The last gear of a roller drive turns the brush of a robot vacuum, and lets the user pull the brush out for cleaning. z from the gearbox's mounting face, positive into the gearbox, mm.
- Driven by an idler at 17.15: module 0.7, 22 teeth, shift −0.3, z 7.9 to 12.2, PA6.
- Ball bearing 6801 (12 × 21 × 5) at z 0 to 5; its inner ring is 14.9 across. The case round it ends at z 6.6, with a hole of 18.4.
- The cover, at z 12.8, has a spigot of 8 that reaches in to z 9.8, and a ring groove 0.6 deep at radius 5.5 to 7.4.
- The brush has a square tenon of 6.1, from z −5.3 to 1.3. It leaves by sliding out 5.5, then dropping.
- 0.05 N m at 1,250 rpm, 0.12 N m at peak.
- 500,000 a year.

Teeth, bearing seat and socket are one moulding, so they share one axis. Acetal suits the PA6 idler, and 2 × 17.15 / 0.7 − 22 gives 27 teeth, here with a shift of +0.3.

The socket starts at z −3.8, so the tenon engages by 5.1 mm and is free within its 5.5 mm of sliding. At 6.4 mm square it leaves 0.15 mm a side, enough to find by hand. About 1.4 mm of wall remains at its corners.

The bearing seat tapers slightly for the mould. Six ribs stand 0.1 mm proud of the bearing's bore and are crushed as it is pressed on, which takes up the taper. A shoulder of 14.4 mm bears on the inner ring alone.

A hole of 8.3 mm from the other end runs round the cover's spigot with 0.12 to 0.15 mm a side. The ball bearing therefore carries the gear alone, and the spigot only catches it if it tilts by about 0.9°. The hole stops 2 mm short of the socket, which also closes the gearbox to hair. The gate sits on a lobe over the cover's groove.

The part in build123d (millimetres):

```python
"""Roller gear."""

import math
from build123d import *

THIN = 2  # web between the socket and the hole from the other end
DRAFT = 1
DEEP = 0.6
SEAT = 0.55
GRIP = 0.1
SHIFT, BACKLASH = 0.3, 0.12  # profile shift; modules off each tooth
GEAR_ENDS = (2.25, 12.55)
ROLLER_STAGES = ((0.5, 12, 37), (0.7, 13, 22), (0.7, 22, 27))  # 6.4 to 1
DRIVE_SQUARE = 6


def sin(degrees):
    return math.sin(math.radians(degrees))


def cos(degrees):
    return math.cos(math.radians(degrees))


def tan(degrees):
    return math.tan(math.radians(degrees))


def polar(r, degrees, about=(0, 0)):
    return about[0] + r * cos(degrees), about[1] + r * sin(degrees)


def poly(points, r=0):
    """An outline through points (x, y) or (x, y, radius); r rounds the corners that name none."""
    face = Face(Wire.make_polygon([p[:2] for p in points]))
    for x, y, *own in points:
        if radius := own[0] if own else r:
            face = face.fillet_2d(radius, [face.vertices().sort_by_distance((x, y, 0))[0]])
    return face


def rect(x0, x1, y0, y1, r=0):
    return poly([(x0, y0), (x1, y0), (x1, y1), (x0, y1)], r)


def oblong(w, h, r=0, x=0, y=0):
    return rect(x - w / 2, x + w / 2, y - h / 2, y + h / 2, r)


def disc(d, x=0, y=0):
    return Face(Wire.make_circle(d / 2, Plane((x, y, 0))))


def shape(*steps):
    """An outline of lines and arcs: a step is the next point, or [a point on the arc, its end]."""
    edges, here = [], steps[0]
    for step in (*steps[1:], steps[0]):
        if isinstance(step, list):
            edges.append(Edge.make_three_point_arc(here, *step))
            here = step[1]
        elif math.dist(here, step) > 1e-6:
            edges.append(Edge.make_line(here, step))
            here = step
    return Face(Wire(edges))


def link(a, ra, b, rb=None):
    """Two circles and the tangents between them."""
    rb = rb or ra
    way, open_ = math.degrees(math.atan2(b[1] - a[1], b[0] - a[0])), math.degrees(math.acos((ra - rb) / math.dist(a, b)))
    return shape(polar(ra, way + open_, a), [polar(ra, way + 180, a), polar(ra, way - open_, a)], polar(rb, way - open_, b), [polar(rb, way, b), polar(rb, way + open_, b)])


def prism(outline, z0, z1, draft=0, on=Plane.XY):
    """The outline at z0, extruded to z1; its sides lean in by the draft."""
    solid = Solid.extrude(outline.faces()[0].moved(Location((0, 0, z0))), (0, 0, z1 - z0))
    if draft:
        sides = [f for f in solid.faces() if abs(f.normal_at().Z) < 0.01]
        solid = solid.draft(sides, Plane((0, 0, z0), z_dir=(0, 0, z1 - z0)), draft)
    return solid.moved(on if isinstance(on, Location) else on.location)


def pegs(places, d, z0, z1, draft=DRAFT, on=Plane.XY):
    """Round bosses or holes, d across at z0."""
    return [prism(disc(d, *p[:2]), z0, z1, draft, on) for p in places]


def crush_ribs(d, z0, z1, centre=(0, 0), bore=True):
    """Six ribs in a bore or on a spigot, which a bearing's ring of diameter d presses flat."""
    return pegs([polar(d / 2 + (0.6 - GRIP) * (1 if bore else -1), a, centre) for a in range(0, 360, 60)], 1.2, z0, z1, 0)


def pad(*solids):
    add([s for item in solids for s in (item if isinstance(item, list) else [item])])


def pocket(*solids):
    add([s for item in solids for s in (item if isinstance(item, list) else [item])], mode=Mode.SUBTRACT)


def gear_outline(module, teeth, shift):
    """Involute teeth of 20 degrees, each flank as one arc; a tooth points along +x."""
    pitch = module * teeth / 2
    base, tip, root = pitch * cos(20), pitch + module * (1 + shift), pitch - module * (1.25 - shift)
    involute = lambda r: math.degrees(math.tan(a := math.acos(base / max(r, base))) - a)
    half = lambda r: math.degrees((math.pi / 2 + 2 * shift * tan(20) - BACKLASH) / teeth) + involute(pitch) - involute(r)
    foot = base if base > root + 0.1 * module else root
    middle, steps = (foot + tip) / 2, []
    for a in (360 * k / teeth for k in range(teeth)):
        steps += [polar(root, a - half(root)), polar(foot, a - half(foot)), [polar(middle, a - half(middle)), polar(tip, a - half(tip))],
                  polar(tip, a + half(tip)), [polar(middle, a + half(middle)), polar(foot, a + half(foot))], polar(root, a + half(root))]
    return shape(*steps)


def spur(stage, z0, z1, pinion=False, shift=None):
    module, small, large = stage
    return prism(gear_outline(module, small if pinion else large, (SHIFT if pinion else -SHIFT) if shift is None else shift), z0, z1)


ROLLER_GATE_R = 6.4


def gate_lobe(hub_d, r, z0, z1):
    """It takes the mould's gate off a hub's running face."""
    return prism(link((0, 0), hub_d / 2 - 0.2, (r, 0), 0.9), z0, z1)


ROLLER_HUB_Z, SOCKET_END = -3.8, 3

with BuildPart() as gear:
    pad(spur(ROLLER_STAGES[2], 7.2, 12.2, shift=SHIFT), prism(disc(14.4), 7.2, 5, DRAFT), prism(disc(11.98), 5, ROLLER_HUB_Z, SEAT), crush_ribs(12, 0.5, 5, bore=False), prism(disc(11.4), 12.2, GEAR_ENDS[1]),
        gate_lobe(11.4, ROLLER_GATE_R, 12.2, GEAR_ENDS[1]))
    pocket(prism(oblong(DRIVE_SQUARE + 0.4, DRIVE_SQUARE + 0.4), ROLLER_HUB_Z, SOCKET_END, DEEP), prism(disc(8.3), GEAR_ENDS[1], SOCKET_END + THIN, DEEP))

result = gear.part
```
